- One of two identical side bars of a see-saw arm. A pedal at the tail lifts a floor scrubber's brush head at the front.
- Datum: the arm's pivot, x towards the pedal.
- Pivot screws with 10 mm shoulders, 8 mm long: brush head at x -230, fixed frame at x 0, pedal at x 375, all on one line.
- Two cross tubes, 25 mm outside and 21 mm inside, butt against the bar's inner face at x -85 and x 285. The other bar closes their far ends.
- The pedal hangs on one bar only. Its tread is centred 53 mm behind its pivot screw, and a stamp of 350 N may come on it with the arm jammed.
- The arm turns about 10°.
- Splashes of detergent solution.
- 4,000 a year, two per machine.

The stamp decides the section. One bar may carry all of it, so the moment at the pivot is 350 N x 428 mm = 150 Nm. A bar 36 mm deep and 6 mm thick, less its 10.5 mm eye, has a section modulus of 1,264 mm³. The stress is 119 MPa, about half the yield of S235 steel.

The bar is flat, so laser cutting makes its outline and all its holes in one step. The ends are round about the outer eyes. The 6 mm thickness leaves 2 mm of side play on the 8 mm shoulders, and the eyes have 0.5 mm on the diameter, so the joints turn freely when painted.

The cross tubes are welded on. A 6 mm hole at the centre of each lets hot air out of the closed tube during welding and in the powder-coating oven.

CAD program (CadQuery, mm):

```python
"""Arm bar."""

import cadquery as cq

BAR = 6
EYE = 10.5
ARM = (615, 0, 215)
TAIL = 375
HEAD = (385, 0, 125)
REACH = ARM[0] - HEAD[0]
ARM_TUBES = (-85, 285)

eyes = (-REACH, 0, TAIL)
width = 36

result = (
    cq.Workplane("XZ")
    .pushPoints([((eyes[0] + eyes[-1]) / 2, 0)])
    .slot2D(eyes[-1] - eyes[0] + width, width)
    .pushPoints([(x, 0) for x in eyes])
    .circle(EYE / 2)
    .pushPoints([(x, 0) for x in ARM_TUBES])
    .circle(6 / 2)  # vents of the welded tubes
    .extrude(BAR / 2, both=True)
)
```
